- A mower's side plate ends in a rail flange that reaches 28.6 mm inboard. This part must let that rail carry a twisting moment forward to the front cross member.
- Datum: the corner of the plate's inner face and the flange's underside. Plate and flange are 3.42 mm steel.
- Moment: up to 235 N m.
- It starts above a rib whose rear face is at x -126 and ends at the cross member, x 432.6.
- The ribs' heads end 42.6 mm below the datum.
- A lift crank swings 33 mm inboard; pivot bosses come up to 51.6 mm below the datum.
- On the left side a lamp lead runs along underneath, held by four push-in ties for 6.5 mm holes.
- Rain and washing water get in. Yearly need: 1,600.

An open rail is weak in torsion, so the liner closes it. A folded angle, 42.6 mm high and 25.6 mm wide in 3.42 mm S235, makes a box with the plate and its flange.

The box encloses 25.6 × 42.6 = about 1,090 mm² between its walls' middle lines. At 235 N m the shear is 235,000 / (2 × 1,090 × 3.42) = 32 MPa. With one seam left open, the same walls would see about 440 MPa.

The angle's foot lands on the ribs' heads, and its upright stays 7.5 mm clear of the crank. It is 558.6 mm long, from rib to cross member. Four 6.5 mm holes in the foot, 120 mm apart, take the cable ties; on the right side they stay free and drain the box. On the left the ties fill all four, and with these alone, water that runs to that box's front end would stay there. So the foot has two more 6.5 mm holes in line with them, 250 mm either side of the middle, which stay free on both sides. The front one lies 29 mm from the cross member; the right liner is the same piece turned round, so each end has one.

The part in FreeCAD (millimetres):

```python
"""Rail liner. Closes the rail to a box, which carries the track's tilting moment forward to the cross member; origin on its heel."""

import math

import FreeCAD as App
import Part
from FreeCAD import Vector

PLATE = 3.42
WEB = 7.94
SIDE_Y = 315
RAIL_TOP = 336
FRONT_X = 436
GUSSET_X = (-122, 163)
SIDE_INNER, RAIL_UNDER = SIDE_Y - PLATE, RAIL_TOP - PLATE
LINER_Y, LINER_Z, LINER_FROM, LINER_TO = 286, 290, GUSSET_X[0] - WEB / 2, FRONT_X - PLATE
CLIP_HOLE = 6.5
CLIP_Y = 303.5
LINER_CLIPS = (-180, -60, 60, 180)  # from the liner's middle
LINER_DRAINS = (-250, 250)  # likewise; these stay free of ties

length = LINER_TO - LINER_FROM
width = SIDE_INNER - LINER_Y
height = RAIL_UNDER - LINER_Z
x = -length / 2
bend = 2 * PLATE  # outer radius; the inner one is PLATE


def bend_arc(radius):
    """The quarter circle of the bend, from the upright leg to the flat one."""
    mid = bend - radius * math.sqrt(0.5)
    return Part.Arc(
        Vector(x, bend - radius, bend),
        Vector(x, mid, mid),
        Vector(x, bend, bend - radius),
    ).toShape()


profile = Part.Wire([
    Part.makeLine(Vector(x, 0, height), Vector(x, 0, bend)),
    bend_arc(bend),
    Part.makeLine(Vector(x, bend, 0), Vector(x, width, 0)),
    Part.makeLine(Vector(x, width, 0), Vector(x, width, PLATE)),
    Part.makeLine(Vector(x, width, PLATE), Vector(x, bend, PLATE)),
    bend_arc(PLATE),
    Part.makeLine(Vector(x, PLATE, bend), Vector(x, PLATE, height)),
    Part.makeLine(Vector(x, PLATE, height), Vector(x, 0, height)),
])
liner = Part.Face(profile).extrude(Vector(length, 0, 0))

holes = [
    Part.makeCylinder(CLIP_HOLE / 2, PLATE + 2, Vector(hole_x, CLIP_Y - LINER_Y, -1))
    for hole_x in LINER_CLIPS + LINER_DRAINS
]  # for ties, or as drains
liner = liner.cut(holes)

result = liner
Part.show(result)
```
